Between a worm gearbox and the ball bearing beside it, a pinion shaft needs a part that passes the clamping force of its end screw, about 20 kN, from the gearbox's hollow shaft to the bearing. From the hollow shaft's end face, which is 28 mm inside and 45 outside, it is 7 to the bearing's inner ring, 40 inside with 1 mm corners and 53 outside; in that gap the pinion shaft grows from 28 through a fillet of R4 and steps up to 40 at 4 from the face. All of it turns together at 35 rpm, enclosed in a side plate of a coil car, of which 12 a year are built.

The part is a ring 7 long that must press on two faces and touch nothing between them. C45 tube is turned, parted off and faced to length, since the length sets where the bearing is clamped.

- **Stepped bore:** the first 3 mm are bored 34, which clears the shaft's fillet. The rest is 40.2 and passes over the bearing seat. The step stays 1 short of the shaft's own step, so the screw's force can't go astray there.
- **Why not 40.2 throughout:** after its chamfer the ring would meet the hollow shaft on only 257 mm². With 34 it has 628 mm², or 20,000/628 = 32 MPa.
- **Outside:** 48 lies within the bearing's inner ring of 53, so the ring stays off the seal. The contact there, from 42 to 47, is 349 mm²: 57 MPa.

The rims have 0.5 chamfers, and the ring is blackened.

The model, in build123d:

```python
"""Pinion spacer. It bridges the shaft's fillet: the end screw draws the hollow shaft against it, and it against the bearing."""

from build123d import *

SIDE_T = 30
SIDE_IN = 160
SIDE_OUT = SIDE_IN + SIDE_T
PINION_NECK_D = 48
PINION_BEARING = (40, 80, 18)
PINION_STEP_Z = 4
PINION_SPACER_BORE = 34
BOX_FACE = 57
SLEEVE_L = 120
BOX_SEAT_DEPTH = 2
BOX_Y = SIDE_IN + BOX_SEAT_DEPTH - BOX_FACE
PINION_SHOULDER_Z = SIDE_OUT - BOX_Y - SLEEVE_L / 2
PINION_SPACER_L = PINION_SHOULDER_Z - PINION_BEARING[2]


def section(*corners):
    """Half section of a turned piece, from corners (diameter, z) or (diameter, z, radius)."""
    with BuildSketch(Plane.XZ) as half:
        Polygon(*[(d / 2, z) for d, z, *_ in corners], align=None)
        for d, z, radius in [corner for corner in corners if len(corner) == 3]:
            fillet(half.vertices().sort_by_distance((d / 2, z, 0))[0], radius)
    return half.sketch


seat, step = PINION_BEARING[0] + 0.2, PINION_STEP_Z - 1
with BuildPart() as spacer:
    revolve(section((PINION_SPACER_BORE, 0), (PINION_NECK_D, 0), (PINION_NECK_D, PINION_SPACER_L), (seat, PINION_SPACER_L), (seat, step),
                    (PINION_SPACER_BORE, step)), Axis.Z)
    rims = spacer.edges().filter_by(GeomType.CIRCLE).group_by(Axis.Z)
    chamfer(rims[0] + rims[-1], 0.5)

result = spacer.part
```
